This level board joins the bottom and middle tiers of a small wooden tabletop robot, 100 mm wide and 70 mm deep, and carries its controller; 50 are needed a year. From the board's centre, the 5 mm side walls above and below have their outer faces at x = ±50. Each has two stub tenons towards the board, 2 mm long, 12 mm wide (14.4 mm at the root) and 2.5 mm thick, at y = ±19 and x = 45 to 47.5. Front walls above and below, and a back wall below, are glued flat against it. Four tapped M2.5 standoffs stand on top at (−28.5, −22.7), (−27.3, 25.6), (23.5, −17.6) and (23.5, 10.4), each up to 0.35 mm out of place. M2.5 × 8 screws with 5 mm heads reach them from below and need 3 mm of thread. A hand's 50 N passes down through the walls. Work from one face only.

I rout this from 5 mm plywood. The thickness follows from the screws: 8 mm less 5 mm leaves the 3 mm of thread asked for.

Tenons arrive from both faces at the same four places. Two of 2 mm fit into 5 mm with 1 mm between them, so one mortise cut right through serves both tiers, and the board never has to be turned over. Each mortise is 2.7 mm wide, 0.1 mm more than the tenon on each side, and 16.5 mm long, so its round ends clear the tenon's wide root.

The standoff holes are 3.4 mm. An M2.5 screw can then float 0.45 mm, more than the 0.35 mm error, and the 5 mm head still covers the hole.

The walls stand above one another, so the 50 N goes straight through the board and hardly bends it. A 0.4 mm bevel round the top edges marks the seam and leads the upper tenons in.

The part in FreeCAD (millimetres):

```python
"""Lower shelf."""

import FreeCAD as App
import Part
from FreeCAD import Vector

WIDTH, DEPTH, PLY = 100, 70, 5
SEAM = 0.4  # bevel that marks each level board's seam, and leads into its mortises
INNER_X = WIDTH / 2 - PLY
TENON_T = 2.5
TENON_PITCH = 38
MORTISE_L = 16.5
MORTISE_W = 2.7
SHELF_HOLE = 3.4  # lets a screw float 0.45, more than the 0.35 that its standoff may be off in the board
UNO_CORNER = (-42.5, -25.2)
UNO_HOLES = [(14, 2.5), (15.2, 50.8), (66, 7.6), (66, 35.6)]  # Uno R3 pattern
UNO_SPOTS = [(UNO_CORNER[0] + x, UNO_CORNER[1] + y) for x, y in UNO_HOLES]


def mortises(z, width=MORTISE_W):
    r = width / 2
    h = (MORTISE_L - MORTISE_W) / 2
    faces = []
    for x in (-INNER_X - TENON_T / 2, INNER_X + TENON_T / 2):
        for y in (-TENON_PITCH / 2, TENON_PITCH / 2):
            a = Vector(x + r, y - h, z)
            b = Vector(x + r, y + h, z)
            c = Vector(x - r, y + h, z)
            d = Vector(x - r, y - h, z)
            slot = Part.Wire([
                Part.LineSegment(a, b).toShape(),
                Part.Arc(b, Vector(x, y + h + r, z), c).toShape(),
                Part.LineSegment(c, d).toShape(),
                Part.Arc(d, Vector(x, y - h - r, z), a).toShape(),
            ])
            faces.append(Part.Face(slot))
    return faces


def level_blank(mortise_depth, worked=1):
    """A full-size level board, bevelled and mortised from above (worked = 1) or from below (-1)."""
    z = PLY if worked > 0 else 0
    board = Part.makeBox(WIDTH, DEPTH, PLY, Vector(-WIDTH / 2, -DEPTH / 2, 0))
    for face in mortises(z):
        board = board.cut(face.extrude(Vector(0, 0, -worked * mortise_depth)))
    edges = [e for e in board.Edges if abs(e.CenterOfMass.z - z) < 1e-3]
    return board.makeChamfer(SEAM, edges)


shelf = level_blank(PLY)
for x, y in UNO_SPOTS:
    shelf = shelf.cut(Part.makeCylinder(SHELF_HOLE / 2, PLY + 2, Vector(x, y, -1)))

result = shelf
Part.show(result)
```
